- Carries everything on a tabletop dump truck. Datum: middle of its front edge; x left, y rear, mm.
- Wheel drives: M2.5, four on a 22 circle round each (±54.5, 47.5), first at -22.5°.
- Castor blocks, 50 square, at the rear corners: M4 on 34 x 34 round (±50, 307).
- More M2.5 screws: (12 and -13.8, 304 and 326), which take the tipping servo's torque, 3.3 N m at most; (-61, 227 and 253).
- Spare M3 holes: y 6, x 0 and ±69.
- Boards below, on M2.5 posts: 40 x 40 round (-27, 184); 48 x 62 round (28, 189); 37 x 29 round (-10, 262); (-12.5, 105.5); (6.5, 125).
- M4 points: bed rest (0, 146); clips (-43.5, 126), (-10.5, 88).
- Leads pass in 20 mm grommets: (-33, 104), (23, 108), (28, 266).
- 33 N between axles at y 43.5 and 307. Indoors, dry sand. 20 a year.

Every neighbour asks for a hole and none for a raised shape, so a flat laser-cut plate does it. The castor blocks set the outline: 50 + 25 = 75 mm to each side and 307 + 25 = 332 mm to the rear, so 150 x 332 mm, with 3 mm corners.

I use aluminium 5052-H32, 1.9 mm thick. For the weight, the worst case is all 33 N at mid-span: 33 x 263.5/4 = 2,170 N mm. The weakest row lies near y 105, where two grommets and a post leave 106 mm of width. Even with the full mid-span moment there, the stress is 2,170/(106 x 1.9²/6) = 34 MPa, well under the yield of about 190 MPa. The tipping servo bends the rear harder, with up to 3,300 N mm. Even if only the 50 mm between the castor blocks carried it, less two 2.9 mm holes, the stress would be 3,300/(44.2 x 1.9²/6) = 124 MPa, still under the yield.

Through screws get clearance holes: 2.9, 3.4 and 4.5 mm. Posts and the rest's nut are self-clinching and need 4.2, 7.1 and 5.4 mm, so nobody has to hold a nut during assembly. The plate stays bare, since 5052 needs no coating indoors.

CAD program (CadQuery, mm):

```python
"""Deck."""

import math
import cadquery as cq

SIDES = (1, -1)  # left, right
T = 1.9  # the stock sheet nearest to 2 mm
CORNER_R = 3
M25_CLEAR = 2.9
M3_CLEAR = 3.4
M4_CLEAR = 4.5
CLINCH_HOLE = 4.2
CLINCH_M4_HOLE = 5.4
PCD, PCD_TURN = 22, -22.5  # screw circle of each wheel drive: diameter, angle of the first screw
WIDTH, DECK_L = 150, 332
SPARE_X = 69
SPARE_FRONT = 6
MOUNT_X, MOUNT_Y = 54.5, 47.5  # centres of the two screw circles
SERVO_D = 44
IDLER_LIP = 1.5
REST_AT = (0, 146)
TIP_Y = 315
IDLER_FLOAT = 0.3  # room for the tipping joint's tolerance in width
TIP_X = -(IDLER_LIP + IDLER_FLOAT) / 2  # middle of the servo, which leaves the bed centred
FOOT_NUTS_IN = 11
FOOT_NUTS_APART = 22
BLOCK = 50
CASTOR_X, CASTOR_Y = WIDTH / 2 - BLOCK / 2, DECK_L - BLOCK / 2
CASTOR_HOLES = 34
BOARD_INSET = 4
FUSE_AT, FUSE_SIZE, BUS_AT, BUS_SIZE = (-27, 184), (48, 48), (28, 189), (56, 70)
BUCK_12V_AT = (-10, 262)
BUCK_12V_HOLES = (37, 29)
BUCK_5V_AT = (-3, 120)
BUCK_5V_HOLES = [(-9.5, 14.5), (9.5, -5)]
SWITCH_Y = 240
PANEL_NUTS_IN = 14
PANEL_NUTS_APART = 26
GROMMET_HOLE = 20
GROMMETS = [(-33, 104), (23, 108), (28, 266)]  # battery, computer, tipping servo
CLIPS_AT = [(-43.5, 126), (-10.5, 88)]
CLIP_POST_D = 7.1


def circle_of(count, turn, centre=(0, 0), d=PCD):
    angles = [math.radians(turn + k * 360 / count) for k in range(count)]
    return [(centre[0] + d / 2 * math.cos(a), centre[1] + d / 2 * math.sin(a)) for a in angles]


def grid_of(x, y, centre=(0, 0)):
    return [(centre[0] + i * x / 2, centre[1] + j * y / 2) for i in SIDES for j in SIDES]


def pair_of(centre, x, y=0):
    return [(centre[0] + s * x / 2, centre[1] + s * y / 2) for s in SIDES]


def board_holes(size, centre):
    return grid_of(size[0] - 2 * BOARD_INSET, size[1] - 2 * BOARD_INSET, centre)


MOUNT_HOLES = [p for s in SIDES for p in circle_of(4, PCD_TURN, (s * MOUNT_X, MOUNT_Y))]
FLOOR_SPARES = [(k * SPARE_X, SPARE_FRONT) for k in (-1, 0, 1)]
BOARD_POSTS = (
    board_holes(FUSE_SIZE, FUSE_AT)
    + board_holes(BUS_SIZE, BUS_AT)
    + grid_of(*BUCK_12V_HOLES, BUCK_12V_AT)
    + [(BUCK_5V_AT[0] + x, BUCK_5V_AT[1] - y) for x, y in BUCK_5V_HOLES]  # the board hangs face down
)
FOOT_HOLES = grid_of(2 * (SERVO_D / 2 + T - FOOT_NUTS_IN), FOOT_NUTS_APART, (TIP_X, TIP_Y))
PANEL_HOLES = pair_of((-WIDTH / 2 + PANEL_NUTS_IN, SWITCH_Y), 0, PANEL_NUTS_APART)
CASTOR_GRID = [p for s in SIDES for p in grid_of(CASTOR_HOLES, CASTOR_HOLES, (s * CASTOR_X, CASTOR_Y))]


def deck_holes():
    """Each diameter with its centres."""
    return {
        M25_CLEAR: MOUNT_HOLES + FOOT_HOLES + PANEL_HOLES,
        M3_CLEAR: FLOOR_SPARES,
        CLINCH_HOLE: BOARD_POSTS,
        M4_CLEAR: CASTOR_GRID,
        CLINCH_M4_HOLE: [REST_AT],
        CLIP_POST_D: CLIPS_AT,
        GROMMET_HOLE: GROMMETS,
    }


deck = (
    cq.Workplane("XY")
    .box(WIDTH, DECK_L, T, centered=(True, False, False))
    .edges("|Z")
    .fillet(CORNER_R)
)
for d, centres in deck_holes().items():
    deck = deck.cut(cq.Workplane("XY").pushPoints(centres).circle(d / 2).extrude(T))

result = deck
```
